This frame edges the top opening of a robot's sheet-metal body and carries its removable lid. Datum: x = 0 centre, y = 0 drive axle, front towards −y.
- Walls: inner faces at x = ±166 and y = −384, front corners 38 mm inside radius.
- Four 3 mm pins on the walls, with 4.5 mm flanges, carry it from below: (±118, −384) and (±166, −65).
- The lid lies above on foam squeezed to 2 mm. M4 screws at (±91, −372), (±154, −125), (0, −38), (±154, −332) and (±140, −38); the rear cover's at (±78, −11).
- Lid and rear cover meet at y = −24.
- A board carrier, x = ±138 and y = −355 to −130, must pass through.
- Camera screw heads hang under the lid at x = ±32, y = −360 and −352.
- A deck on four of the screws brings 10 kg down and 100 N sideways, 102 mm above the frame.
- Rain. 300 a year.

The frame must hold eleven screws and a foam joint, yet let the board carrier through. I cut it flat from 3 mm 5052, to be welded to the walls.

The sides reach 24 mm in from the walls, which leaves an opening 284 mm across, 4 mm clear of the carrier on each side. The rear bar runs from y = −50 to 0, so both lid and rear cover find a seat on it. In front, a notch 120 wide and 12 deep keeps the frame away from the camera's screw heads.

The eleven holes are 7.1 mm, for clinched M4 standoffs that rise 2 mm through the foam. Screws then clamp metal on metal: the foam keeps its squeeze and the deck's side load does not work on a soft joint.

The edge stands 0.5 mm off the walls except at 25 mm lands, where it is welded. Four shallow reliefs clear the flanges of the pins, so the frame lies flat on them. Left open, the gap and the reliefs would let rain run down the walls, past the foam and into the body. So once the body is welded and painted, they are filled with polyurethane sealant all round, wiped flush so that the foam lies flat.

CAD program (CadQuery, mm):

```python
"""Top frame. It goes in from above and lies on four pins while it is welded."""

import cadquery as cq

SHEET, PLATE = 2, 3  # thickness of the walls and of this frame
WELD_GAP = 0.5  # filled with sealant, like the pins' reliefs, once the body is welded and painted
BODY_X = 168
FRONT_Y = -386
INNER_X = BODY_X - SHEET
CORNER_R = 40
LEDGE_X = 118
LEDGE_Y = -65
LEDGE_RELIEF = (7, 3)
WELD_LAND_L, WELD_LAND_X, WELD_LAND_Y = 25, 70, (-300, -165, -38)  # lands on the frame's edge, against which the walls are clamped and stitched; the rolled corners keep the gap
FRAME_POST_D = 7.1  # clinch standoffs stand up through the foam, and the screws clamp on them
FRAME_W, FRAME_REAR = 24, (-50, 0)
FRAME_NOTCH = (120, 12)  # clears the camera's screws
REAR_ROW_Y = -38
LID_SCREWS = [(s * x, y) for x, y in ((91, -372), (154, -125)) for s in (1, -1)] + [(0, REAR_ROW_Y)]  # the lid's own; the deck's four hold it too
DECK_SCREWS = [(s * x, y) for x, y in ((154, -332), (140, REAR_ROW_Y)) for s in (1, -1)]  # the rear pair stands clear of the deck's roof and flanges
COVER_SCREWS = [(s * 78, -11) for s in (1, -1)]


def mirrored(half):
    """The corners of an outline that is symmetric about x = 0, from those of its right half."""
    return [*half, *((-x, y) for x, y in reversed(half))]


FRONT_LEDGES, SIDE_LEDGES = [(s * LEDGE_X, FRONT_Y + SHEET) for s in (1, -1)], [(s * INNER_X, LEDGE_Y) for s in (1, -1)]
FRAME_SCREWS = LID_SCREWS + COVER_SCREWS + DECK_SCREWS


def frame_opening():
    """The body's top opening, with the notch at its front."""
    x, front, (notch_w, notch_l) = INNER_X - FRAME_W, FRONT_Y + SHEET + FRAME_W, FRAME_NOTCH
    return (
        cq.Workplane("XY")
        .polyline(mirrored([(notch_w / 2, front - notch_l), (notch_w / 2, front), (x, front), (x, FRAME_REAR[0])]))
        .close()
        .extrude(PLATE)
        .edges("|Z").edges("not (<X or >X)").fillet(5)
        .edges("|Z").edges("<X or >X").fillet(14)
    )


inset = SHEET + WELD_GAP
rim_x, rim_front = BODY_X - inset, FRONT_Y + inset

frame = (
    cq.Workplane("XY")
    .polyline(mirrored([(rim_x, rim_front), (rim_x, FRAME_REAR[1])]))
    .close()
    .extrude(PLATE)
    .edges("|Z").edges("<Y").fillet(CORNER_R - inset)
    # where the frame reaches out to the body's walls
    .pushPoints([(0, y) for y in WELD_LAND_Y])
    .rect(2 * INNER_X, WELD_LAND_L)
    .extrude(PLATE)
    .pushPoints([(s * WELD_LAND_X, FRONT_Y + SHEET + WELD_LAND_L / 2) for s in (1, -1)])
    .rect(WELD_LAND_L, WELD_LAND_L)
    .extrude(PLATE)
    .cut(frame_opening())
    .pushPoints(FRAME_SCREWS)
    .circle(FRAME_POST_D / 2)
    .cutBlind(PLATE)
    .pushPoints(FRONT_LEDGES)
    .rect(*LEDGE_RELIEF)
    .cutBlind(PLATE)
    .pushPoints(SIDE_LEDGES)
    .rect(*reversed(LEDGE_RELIEF))
    .cutBlind(PLATE)
)

result = frame
```
